- Drive tyre for a light robot that runs over paper and up a 1 in 10 ramp.
- Fits a nylon hub with a cylindrical seat, 49 mm across and 12 mm wide, with a 54 mm flange at its outer side.
- Axle height above the floor: 31 mm.
- The tyre passes through a chassis slot 67 mm long and 21 mm wide, whose edges lie 8.5 to 11 mm below the axle.
- Normal load about 5 N, up to 40 N when somebody leans on the machine. Peak torque 0.23 N m.
- Indoors, among sand. Quantity: two.

For two tyres a rubber mould makes no sense. I cut them as flat rings from 12 mm natural rubber sheet, whose thickness becomes the tread width and fills the hub's seat.

The outside is 62 mm for the 31 mm axle height. The bore is 48.4 mm, so the tyre stretches by a little over 1% on its seat. That holds it snug while the glue sets; the glue carries the peak pull, which at the seat's radius of 24.5 mm is 0.23 / 0.0245 = 9.4 N.

Since the cut runs straight through the sheet, grooves across the tread cost only cutting time. There are 28, each 1.2 mm deep, 2 mm wide at the surface and 1 mm at the floor. They give stray grains somewhere to go, and the tapered sides leave each rib broader at its root. About 5.6 mm of rubber remains under the grooves.

CAD program (CadQuery, mm):

```python
"""Tyre."""

import cadquery as cq

WHEEL_D = 62
TREAD = 12
TYRE_BORE = 48.4
RIBS, GROOVE_W, GROOVE_H = 28, 2, 1.2

groove = (
    cq.Workplane("XY")
    .polyline([
        (-GROOVE_H, -GROOVE_W / 4),
        (GROOVE_H, -GROOVE_W * 3 / 4),
        (GROOVE_H, GROOVE_W * 3 / 4),
        (-GROOVE_H, GROOVE_W / 4),
    ])
    .close()
    .extrude(TREAD)
)
grooves = (
    cq.Workplane("XY")
    .polarArray(WHEEL_D / 2, 0, 360, RIBS)
    .eachpoint(lambda loc: groove.val().moved(loc))
)

tyre = (
    cq.Workplane("XY")
    .circle(WHEEL_D / 2)
    .circle(TYRE_BORE / 2)
    .extrude(TREAD)
    .cut(grooves)
)

result = tyre
```
